- Job: turns with a lipstick's gold sleeve and drives the cup 31 mm up or down in one right-hand turn.
- Datum: its foot, which runs on a 17.1 mm shoulder.
- Inside: a fixed tube, 15.75 mm across, with a 16.8 mm snap lip at 38.4 mm. Two slots in it keep the cup from turning. At each end of the stroke they have a pocket, centred at 3.9 and 34.6 mm, into which the spiral pushes the lugs by 20°.
- Outside: the sleeve, 17.5 mm bore, aluminium. Four tangs at 90°, 3 mm wide, can be bent in between 0 and 2.2 mm. The sleeve's mouth above is open 15.8 mm.
- Cup: two opposed lugs, 3 mm in diameter and 16.7 mm over the tips, with their axis at 3.6 to 34.6 mm. They must enter from below as the spiral is pushed on.
- Load: 0.3 N·m against the lugs at either end.
- The shop has no unscrewing cores, and its moulds don't fill walls much under 0.7 mm.
- 2,000,000 a year.

Without an unscrewing core the two tracks are formed from outside, so they go right through the wall. Each opens by 33° right from the bore, for four side tools. At their edges, 45° off the draw, these need at least 31.8° there; a square flank to bear the lug, even 0.25 mm deep, would trap them by 0.25 × 31 / (2π × 8.1) = 0.15 mm. So the lug bears on the bore's edge. Two of the tools draw in line with the lugs' ways in, which frees the track's square-walled ends too.

The cut tube is two ribbons that give like a spring, so a press fit wouldn't hold. The spiral is HIPS, which takes glue. At 17.45 mm across it leaves a 0.025 mm gap, and a 0.2 × 0.5 mm chamfer on the top rim feeds thin glue into it. About 130 mm² of bond carries 0.3 N·m at 0.27 MPa. Four 3.1 mm notches in the foot take the tangs.

The wall is about 0.75 mm. Where the lugs enter, webs 0.22 mm thick and 1 mm high tie the foot together; they clear the lugs by 0.31 mm in all, but their filling needs a test. The track ends are square-walled and push each lug with 300 / (2 × 8.1) = 18.5 N.

CAD program (CadQuery, mm):

```python
"""Spiral. A tube with two right-hand tracks for the lugs. Its top is glued in the sleeve, whose tangs are staked into its foot."""

import math
import cadquery as cq

CASE_W = 22
SLIP = 0.1
RUN = 0.15  # between cup, inner body and spiral, at the waist of each bore
BORE_DRAFT = 0.1
BASE_FLOOR = 7
CORE_FLOOR = 1.2
SLEEVE_D = 18
SLEEVE_TOP = 65
SLEEVE_T = 0.25
TANG_W = 3
TANG_H = 2.2
CUP_D = 13.9
CUP_PROUD = 3
CUP_H = 18
LUG_D = 3
LUG_Z = 9.5
STROKE, LEAD = 31, 31
INNER_SUNK = 0.5
INNER_WALL = 0.85
LIP_H = 1.2
SLOT_PLAY = 0.3
POCKET_PLAY = 0.3
SPIRAL_Z, END_FLOAT, RUN_IN = 24.9, 0.2, 0.7
RELIEF_ANGLE = 33  # the track opens right from the bore, for four side tools, which need 31.8
GLUE_WELL_W, GLUE_WELL_H = 0.2, 0.5  # a chamfer on its top rim, from which glue wicks down between it and the sleeve
WEB_T, WEB_H = 0.22, 1  # ties the foot together across each lug's way in
BORE_TAPER = math.tan(math.radians(BORE_DRAFT))
SLEEVE_BORE = SLEEVE_D - 2 * SLEEVE_T
INNER_BORE = CUP_D + RUN
INNER_D = INNER_BORE + 2 * INNER_WALL
INNER_Z = BASE_FLOOR + CORE_FLOOR
INNER_H = SLEEVE_TOP - INNER_SUNK - INNER_Z
FOOT_H = SPIRAL_Z - INNER_Z
SPIRAL_BORE, SPIRAL_D = INNER_D + RUN, SLEEVE_BORE - SLIP / 2
SPIRAL_H = INNER_H - FOOT_H - LIP_H - END_FLOAT
CUP_Z = SLEEVE_TOP + CUP_PROUD - CUP_H
LUG_TOP = CUP_Z + LUG_Z
SLOT_W = LUG_D + SLOT_PLAY
ENTRY_TURN = -360 * (STROKE + RUN_IN) / LEAD
TANG_TURN = ENTRY_TURN + 45


def about_z(body, angle):
    return body.rotate((0, 0, 0), (0, 0, 1), angle)


def cross(width, height, turn=0):
    """Two bars that cross on the axis and reach beyond the case."""
    bar = cq.Workplane("XY").rect(2 * CASE_W, width).extrude(height)
    return about_z(bar.union(about_z(bar, 90)), turn)


def turned(*profile):
    """A round block through (diameter, height) points, from the bottom up."""
    points = [(0, profile[0][1]), *[(d / 2, z) for d, z in profile], (0, profile[-1][1])]
    return cq.Workplane("XZ").polyline(points).close().revolve(360, (0, 0, 0), (0, 1, 0))


def waisted(diameter, bottom, top):
    """The profile of a running bore: narrowest at its middle, where two cores meet."""
    mouth = diameter + BORE_TAPER * (top - bottom)
    return (mouth, bottom), (diameter, (bottom + top) / 2), (mouth, top)


def spiral_bore():
    return turned(*waisted(SPIRAL_BORE, 0, SPIRAL_H))


def foot_cuts():
    """Four notches for the sleeve's tangs, and the lugs' two ways in under the webs."""
    inside_webs = cq.Workplane("XY").circle(SPIRAL_D / 2 - WEB_T).extrude(WEB_H)
    ways_in = cq.Workplane("XY").rect(SLEEVE_D, SLOT_W).extrude(WEB_H).intersect(inside_webs)
    return about_z(ways_in, ENTRY_TURN).union(cross(TANG_W + SLIP, TANG_H, TANG_TURN))


top = LUG_TOP - SPIRAL_Z
start, bottom = top - STROKE - RUN_IN, top - STROKE + POCKET_PLAY
climb = math.atan(LEAD / (math.pi * SPIRAL_BORE))
half, edge = SLOT_W / 2 / math.cos(climb), SPIRAL_BORE / 2  # the lug bears on the bore's edge
flank = [(r, half + (r - edge) * math.tan(math.radians(RELIEF_ANGLE))) for r in (INNER_D / 2, SLEEVE_D / 2)]

# open to the sleeve, for want of an unscrewing core
helix = cq.Wire.makeHelix(LEAD, STROKE + RUN_IN, INNER_D / 2, center=cq.Vector(0, 0, start))
track = (
    cq.Workplane("XZ", origin=(0, 0, start))
    .polyline([(r, -z) for r, z in flank] + flank[::-1])
    .close()
    .sweep(helix, isFrenet=True)
    .cut(cq.Workplane("XY").circle(SLEEVE_D).extrude(WEB_H))  # it leaves the webs whole
)

# square-walled ends, which push the lugs into the pockets
top_end = (
    cq.Workplane("YZ", origin=(0, 0, top))
    .transformed(rotate=(0, 0, math.degrees(climb)))
    .center(-LUG_D / 4, 0)
    .slot2D(LUG_D / 2 + SLOT_W, SLOT_W)
    .extrude(SLEEVE_D)
)
bottom_end = (
    cq.Workplane("YZ")
    .moveTo(-SLOT_W / 2, WEB_H)
    .lineTo(SLOT_W / 2, WEB_H)
    .lineTo(SLOT_W / 2, bottom)
    .threePointArc((0, bottom + SLOT_W / 2), (-SLOT_W / 2, bottom))
    .close()
    .extrude(SLEEVE_D)
)

spiral = turned((SPIRAL_D, 0), (SPIRAL_D, SPIRAL_H - GLUE_WELL_H), (SPIRAL_D - 2 * GLUE_WELL_W, SPIRAL_H))
spiral = spiral.cut(spiral_bore())
for angle in (0, 180):
    spiral = (
        spiral.cut(about_z(track, ENTRY_TURN + angle))
        .cut(about_z(top_end, angle))
        .cut(about_z(bottom_end, ENTRY_TURN + angle))
    )
spiral = spiral.cut(foot_cuts())

result = spiral
```
